Each fork of a pallet truck hides a push rod that swings the load rollers down with up to 35 kN, always in compression. This part ends the rod and turns on the rocker's 20 mm crank pin, through two flanged bushes: 23 mm outside, 15 mm long in their seat, with flanges 1.5 mm thick. The rod is a steel flat bar, 40 mm wide along the pin and 20 mm high, its middle 2 mm below the pin's axis. The rocker's lugs stand 44 mm apart, and between them a fixed 20 mm shaft crosses 28 mm from the pin's axis. The joint swings about 50° per lift, in dust and without greasing. We need 600 a year.

The crossing shaft settles the outside: its surface is 18 mm from the pin's axis, so a 32 mm eye passes it with 2 mm to spare. With a 23 mm bush seat that leaves a 4.5 mm wall, which is enough because the load only presses bar, wall, bush and pin together.

Along the pin the eye is 40 mm, the bar's own width. With two 1.5 mm flanges it fills 43 of the 44 mm between the lugs. The bushes then carry 35,000 / (2 × 15 × 20) = 58 N/mm², moderate for lined bushes at this slow swing.

A plain ring is quickest turned from S355 bar, which also welds well to the rod. Welding pulls a thin ring out of round, so the seat is finished by reaming afterwards. Lead-ins of 1.5 mm at both mouths guide the bushes and clear the bend under their flanges.

The model, in CadQuery:

```python
"""Rod eye."""

import cadquery as cq

BUSH_LEAD_INS = {18: 1, 23: 1.5, 28: 1.5}
BUSH_D = 23
ROD_W = 40
EYE_D = 32

outer = EYE_D
inner = BUSH_D
length = ROD_W
edge = 0.5

mouth = BUSH_LEAD_INS.get(inner, edge)

result = (
    cq.Workplane("XY")
    .circle(outer / 2)
    .circle(inner / 2)
    .extrude(length)
    .edges("%CIRCLE")
    .edges(cq.selectors.RadiusNthSelector(0))
    .chamfer(mouth)
    .edges("%CIRCLE")
    .edges(cq.selectors.RadiusNthSelector(-1))
    .chamfer(edge)
)
```
